When the user unscrews the cap of a glue barrel, the barrel must not turn with it. This part grips the barrel's stem, 25.96 mm in diameter, just under a 9 mm thick cradle, and is tightened by hand from above. Measure from the stem's axis and the cradle's top. Two M4 screws come down through the cradle 29 mm to the right, 12 mm in front of the axis and 10 mm behind. The cradle has slots from 35 to 45 mm on each side, open at the front and ending 48 mm behind. A draw screw with M8 thread and 10 mm shank lies crosswise, 38 mm in front and 6 mm up, with 88 mm under its head; its knob lets the threaded side move 0.5 mm. A 24 mm sleeve stands 40 mm behind the axis, and a valve block begins 41 mm down. Forty a year.

The grip has to close by a few hundredths and open again for years, so I use a slit collar that bends instead of loose jaws. It is milled from 6061 and bored to 26 mm; the slit is cut last, so that the bore stays round.

The collar is 13 mm thick. Its 4 mm slit leaves a hinge 4 mm thick at the back, 2 mm clear of the sleeve. Only the right jaw is bolted. The sides rise through the cradle's slots to two ears: the left one has the M8 thread, the right one a 10.5 mm hole.

The draw screw acts 62 mm from the hinge and the stem lies 24 mm from it. A pull of 0.1 mm at the ears takes up the 0.04 mm of play. At the full 0.5 mm the hinge strains about 0.4% (0.5/62 x 2/4), roughly its yield, and there the knob stops it.

CAD program (FreeCAD, mm):

```python
"""Barrel clamp."""

import FreeCAD as App
import Part
from FreeCAD import Vector

PX = Vector(1, 0, 0)
NX = Vector(-1, 0, 0)
PZ = Vector(0, 0, 1)
NZ = Vector(0, 0, -1)
LEAD_IN = 0.5


def mirrored(half):
    """An outline that is symmetric about u = 0, from its right half."""
    return [*half, *[(-u, v) for u, v in reversed(half)]]


BARREL_Y = -40
CRADLE_T = 9
FLANGE_SCREW_X, FLANGE_SCREW_Y = 29, (-52, -30, 12)
CLAMP_W, CLAMP_BOTTOM, CLAMP_BACK, CLAMP_FRONT, CLAMP_ARM, CLAMP_ARM_END, CLAMP_SLIT = 88, -22, -14, -86, 8, 2, 4
CLAMP_MOUTH_W, CLAMP_MOUTH_Y, CLAMP_EAR_L, CLAMP_EAR_TOP = 40, -62, 18, 14
CLAMP_HINGE = 4
CLAMP_SCREWS, DRAW_Y, DRAW_Z = [(FLANGE_SCREW_X, y) for y in FLANGE_SCREW_Y[:2]], -78, 6
DRAW_D = 10
DRAW_THREAD = 8
STEM_D = 26


def bored(point, into, d, depth):
    """An H7 seat with its lead-in."""
    lead_in = Part.makeCone(d / 2 + LEAD_IN, d / 2, LEAD_IN, point, into)
    return lead_in.fuse(Part.makeCylinder(d / 2, depth - LEAD_IN, point + into * LEAD_IN, into))


def make_barrel_clamp():
    """A slit collar that keeps the barrel from turning with its cap. Only the right jaw is bolted; the draw screw pulls the left one in about a thin web. The origin is at the cradle's top on the sleeve's axis, 40 mm behind the stem's; -Y is the front."""
    outer, inner = CLAMP_W / 2, CLAMP_W / 2 - CLAMP_ARM
    thickness = -CRADLE_T - CLAMP_BOTTOM
    plan = mirrored([(CLAMP_MOUTH_W / 2, CLAMP_MOUTH_Y), (CLAMP_MOUTH_W / 2, CLAMP_FRONT + 8), (CLAMP_MOUTH_W / 2 + 8, CLAMP_FRONT), (outer, CLAMP_FRONT),
                     (outer, CLAMP_ARM_END), (inner, CLAMP_ARM_END), (inner, CLAMP_BACK)])
    points = [Vector(x, y, CLAMP_BOTTOM) for x, y in plan]
    clamp = Part.Face(Part.makePolygon(points + points[:1])).extrude(PZ * thickness)

    # inner corners of the mouth and the back
    corners = [(CLAMP_MOUTH_W / 2, CLAMP_MOUTH_Y), (inner, CLAMP_BACK)]
    clamp = clamp.makeFillet(7, [e for e in clamp.Edges if e.BoundBox.ZLength > 1
                                 and (round(abs(e.CenterOfMass.x), 3), round(e.CenterOfMass.y, 3)) in corners])

    arms = []
    for x in (-outer, inner):
        arms.append(Part.makeBox(CLAMP_ARM, CLAMP_ARM_END - CLAMP_FRONT, CRADLE_T, Vector(x, CLAMP_FRONT, -CRADLE_T)))
        arms.append(Part.makeBox(CLAMP_ARM, CLAMP_EAR_L, CLAMP_EAR_TOP, Vector(x, CLAMP_FRONT, 0)))
    clamp = clamp.multiFuse(arms).removeSplitter()

    clamp = clamp.cut(bored(Vector(0, BARREL_Y, -CRADLE_T), NZ, STEM_D, thickness))

    slit_y = CLAMP_MOUTH_Y - 5
    slit = Part.makeBox(CLAMP_SLIT, CLAMP_BACK - CLAMP_HINGE - slit_y, thickness, Vector(-CLAMP_SLIT / 2, slit_y, CLAMP_BOTTOM))
    slit = slit.makeFillet(CLAMP_SLIT / 2 - 0.2, [e for e in slit.Edges if e.BoundBox.ZLength > 1])
    clamp = clamp.cut(slit)

    for x, y in CLAMP_SCREWS:
        clamp = clamp.cut(Part.makeCylinder(4 / 2, thickness, Vector(x, y, -CRADLE_T), NZ))
    clamp = clamp.cut(Part.makeCylinder(DRAW_THREAD / 2, CLAMP_ARM, Vector(-outer, DRAW_Y, DRAW_Z), PX))
    clamp = clamp.cut(Part.makeCylinder((DRAW_D + 0.5) / 2, CLAMP_ARM, Vector(outer, DRAW_Y, DRAW_Z), NX))
    return clamp.removeSplitter()


result = make_barrel_clamp()
Part.show(result)
```
